- A pinion on a motor's output shaft must run in line with its rack. This part sets how far along the shaft it sits.
- Datum: the shaft's shoulder.
- Shaft: 22 mm in diameter; the shoulder is 32 mm.
- The pinion's near face belongs 13 mm from the shoulder. The pinion overlaps the rack by only 1 mm at each side.
- The pinion's tooth roots are 37 mm in diameter; stay inside that, clear of the rack.
- An M8 screw in the shaft's end clamps the stack with about 16 kN. The teeth add 870 N of thrust, in either direction.
- Greasy surroundings, indoors. 200 a year.

The length is what matters here: 13 mm, with both faces square, because an error goes straight into the 1 mm of overlap at the rack. A plain ring turned from free-cutting steel bar and faced to length gives that cheaply. It is blackened, which suits greasy surroundings and adds almost nothing to the length.

The bore is 22.04 mm, so the ring slides onto the shaft by hand without rattling.

An outside diameter of 30 mm sits fully on the 32 mm shoulder and well inside the tooth roots. The ring's section is 325 mm², so a clamp of 16 kN presses it with 49 MPa, and the tooth thrust changes that little.

All edges have a 0.3 mm chamfer. It keeps burrs off the seats and clears the small radius in the shoulder's corner.

The part in CadQuery (millimetres):

```python
"""Pinion spacer. z = 0 is the face against the pinion, z = 13 the face against the shoulder.

SHOULDER_Z and PINION_Z count from the flange of the motor's reducer, 12 mm behind the shoulder.
"""

import cadquery as cq

RACK = 24
RACK_DROP = 50  # from the reducer's flange to the rack's seat
PINION_W = 26
SHAFT_D = 22
SHOULDER_Z = -12
PINION_Z = -RACK_DROP - (PINION_W - RACK) / 2
COLLAR_D = 30
SLIP = 0.04
SPACER_L = SHOULDER_Z - PINION_Z - PINION_W

spacer = (
    cq.Workplane("XY")
    .circle(COLLAR_D / 2)
    .circle((SHAFT_D + SLIP) / 2)
    .extrude(SPACER_L)
    .edges("%CIRCLE")
    .chamfer(0.3)
)

result = spacer
```
